The lowest section of a plug-together pole needs an end piece that stands on a fixed lug and also holds the cord that keeps the sections together. The tube is 16 mm outside with a 14.2 mm bore, and has a 2 mm cross hole 15 mm above its lower end for a spring pin, 16 mm long. The lug rises 14 mm from a flat shoulder of 15.5 mm diameter, tapering from 10.6 to 9.8 mm, and the tube's end should sit no more than 3 mm above that shoulder. The pole presses down with 26 N and sideways with 28 N at the lug, and is lifted off by hand after each use. The elastic cord is 3 mm thick and ends in a 7 mm knot. Make 20,000 a year.

Lug, pin and knot share one bore, so their heights settle the layout. A 1.6 mm flange under the tube rests on the lug's shoulder and puts the lug's top 12.4 mm above the tube's end. The pin crosses from 14 to 16 mm. The knot sits above it, against the closed top of a cup that reaches 23.4 mm up, and clears the pin by about 0.8 mm.

The cup's mouth is 10.8 mm, which leaves 0.2 mm over the lug's root: enough to lift off, but little wobble. Outside, a 14 mm body fits the tube for 25 mm. The cord passes through a 3.2 mm hole in the top.

The loads are small, so polypropylene will do. It is moulded in a straight pull, cored from below, and drilled across for the pin.

The part in FreeCAD (millimetres):

```python
"""Cord anchor."""

from math import radians, tan

import FreeCAD as App
import Part
from FreeCAD import Vector

DRAFT, ROOT_R = 0.6, 0.6
WALL = 1.6  # of the mouldings
PLAY = 0.2  # of a running fit
CROSS_PIN_D = 2
POLE_D = 16
POLE_WALL = 0.9
POLE_BORE = POLE_D - 2 * POLE_WALL
CORD_D = 3
CUP_D = 10.8
CUP_L = 25
POLE_PIN_AT = 15  # a spring pin holds the cord anchor in the tube, this far from the tube's end


def post(d, start, end):
    """A drafted boss or core along z, of diameter d at its start."""
    length = end - start
    return Part.makeCone(d / 2, d / 2 - length * tan(radians(DRAFT)), length, Vector(0, 0, start))


def seat(d, start, end):
    """A parallel seat or bore along z."""
    return Part.makeCylinder(d / 2, end - start, Vector(0, 0, start))


def cup_moulding():
    # takes the lower knot, and stands over the lug
    core = post(CUP_D, -WALL, CUP_L - WALL)
    top_edges = [e for e in core.Edges if e.BoundBox.ZMin > CUP_L - WALL - 0.01]
    core = core.makeFillet(ROOT_R, top_edges)
    return (
        seat(POLE_D, -WALL, 0)  # the tube stands on this flange
        .fuse(post(POLE_BORE - PLAY, 0, CUP_L))
        .cut(core)
        .cut(seat(CORD_D + PLAY, 0, CUP_L))
    )


piece = cup_moulding()
z = POLE_PIN_AT

cross_pin = Part.makeCylinder(CROSS_PIN_D / 2, POLE_D + 1, Vector(0, -(POLE_D + 1) / 2, z), Vector(0, 1, 0))

result = piece.cut(cross_pin)
Part.show(result)
```
